- Job: carry one servo wheel and drive the next, while turning freely on a hardened steel shaft 1.985 mm across.
- Datum: the carried wheel's underside, z = 0. That wheel is brass, 0.9 mm thick, with a 4.0 mm bore, and is fitted from below.
- Driven wheel: 29 teeth, module 0.3, 20 degrees, shifted -0.4, 6.45 mm away, from z = 1.3 to 2.4.
- Torque 33 mN m at stall; 1,280 rpm unloaded; greased.
- Along the shaft, a bush face lies at z = -1.75 and the next gear at z = 2.8.
- A wheel of 4.21 mm radius passes 6.45 mm away, below z = -0.4.
- Smallest reamer: 2 mm. Yearly need: 50,000.

Phosphor bronze runs well on hardened steel, so the pinion is its own bearing. It is turned and reamed from bar in one chucking, then hobbed.

The centre distance gives 43 - 29 = 14 teeth. With a +0.4 shift their root diameter is 3.69 mm. Round a 2.01 mm bore that leaves a rim of 0.84 mm, 1.2 times the tooth depth.

The same teeth run on down as a stub, cropped to 4.04 mm, 0.04 mm over the wheel's bore, so its teeth bite 0.02 mm deep on each side. The wheel stops at the shoulder above.

Below the wheel a plain 3.2 mm nose continues to the bush. It takes up the free length of shaft and makes the bore 4.45 mm long, with both tooth forces inside it. The 0.025 mm of play on the shaft then lets the gear tilt by only about 0.3 degrees. The nose is slimmer than the tooth roots, so the hob passes over it, and it clears the passing wheel by 0.64 mm. End play is 0.05 mm at each face.

The model, in CadQuery:

```python
"""Short pinion."""

import math
import cadquery as cq

MODULE, ANGLE, COUNT, SHIFT = 0.3, 20, 14, 0.4  # the pinion's rim is 1.2 tooth depths thick
FACES = (1.3, 0.9, 1.1)  # of the first three wheels
DEDENDUM, ROOT_ROUND, EDGE = 1.25, 0.35, 0.1
END_PLAY = 0.05  # under each gear
WHEEL_GAP = 0.4  # between overlapping wheels, of which the end float takes 0.25 at most
LOOSE_BORE, NOSE_D = 2.01, 3.2  # the wheel's press closes the bore a little; the nose carries it on down to the bush
WHEEL_BORE = 4
STUB_PRESS = 0.04  # in the soft wheel the stub's teeth bite like a knurl
STUB_LEAD_IN = 0.15

TIP_D = MODULE * (COUNT + 2 + 2 * SHIFT)
FOOT = -(FACES[0] + WHEEL_GAP)
TOP = FACES[1] + FACES[2] + 2 * WHEEL_GAP - END_PLAY


def sin(angle):
    return math.sin(math.radians(angle))


def cos(angle):
    return math.cos(math.radians(angle))


def tan(angle):
    return math.tan(math.radians(angle))


def involute_teeth(workplane, module, angle, count, shift, tip_d):
    """The outline of a spur gear, with a tooth on +x."""
    pitch_r, tip_r = module * count / 2, tip_d / 2
    base_r, root_r = pitch_r * cos(angle), pitch_r - (DEDENDUM - shift) * module
    thickness = module * (math.pi / 2 + 2 * shift * tan(angle))

    def half_tooth(r):
        roll = math.acos(min(base_r / r, 1))
        return math.degrees(thickness / (2 * pitch_r) + tan(angle) - math.radians(angle) - math.tan(roll) + roll)

    def at(r, turn):
        return r * cos(turn), r * sin(turn)

    foot_r = root_r + ROOT_ROUND * module
    start_r = base_r  # the flanks run straight from here down to the root's round
    mid_r = (start_r + tip_r) / 2
    pitch, foot, mid, land = 360 / count, half_tooth(start_r), half_tooth(mid_r), half_tooth(tip_r)

    outline = workplane.moveTo(*at(foot_r, -foot))
    for k in range(count):
        turn = k * pitch
        outline = (
            outline.lineTo(*at(start_r, turn - foot))
            .threePointArc(at(mid_r, turn - mid), at(tip_r, turn - land))
            .threePointArc(at(tip_r, turn), at(tip_r, turn + land))
            .threePointArc(at(mid_r, turn + mid), at(start_r, turn + foot))
            .lineTo(*at(foot_r, turn + foot))
            .threePointArc(at(root_r, turn + pitch / 2), at(foot_r, turn + pitch - foot))
        )
    return outline.close()


def turned(outline):
    """A solid of revolution about z, from its half section as (diameter, z) corners."""
    return (
        cq.Workplane("XZ")
        .polyline([(d / 2, z) for d, z in outline])
        .close()
        .revolve(360, (0, 0, 0), (0, 1, 0))
    )


def bore_outline(d, foot, top):
    """From the top of a through bore to its bottom, both mouths chamfered."""
    return [(d + 2 * EDGE, top), (d, top - EDGE), (d, foot + EDGE), (d + 2 * EDGE, foot)]


def pinion_outline():
    """The outside of a pinion from below; its wheel is pressed on a stub of the teeth, from z = 0 up to a shoulder."""
    stub_d, stub_l = WHEEL_BORE + STUB_PRESS, FACES[1]
    return [
        (NOSE_D - 2 * EDGE, FOOT),
        (NOSE_D, FOOT + EDGE),
        (NOSE_D, 0),
        (stub_d - 2 * STUB_LEAD_IN, 0),
        (stub_d, STUB_LEAD_IN),
        (stub_d, stub_l),
        (TIP_D, stub_l),
        (TIP_D, TOP - EDGE),
        (TIP_D - 2 * EDGE, TOP),
    ]


def make_short_pinion():
    """On gear 2; bronze, it runs on the final pinion's shaft, with both its meshes inside the bore's length."""
    blank = turned(pinion_outline() + bore_outline(LOOSE_BORE, FOOT, TOP))
    base = cq.Workplane("XY", origin=(0, 0, FOOT))
    teeth = involute_teeth(base, MODULE, ANGLE, COUNT, SHIFT, TIP_D).extrude(TOP - FOOT)
    return blank.intersect(teeth)


result = make_short_pinion()
```
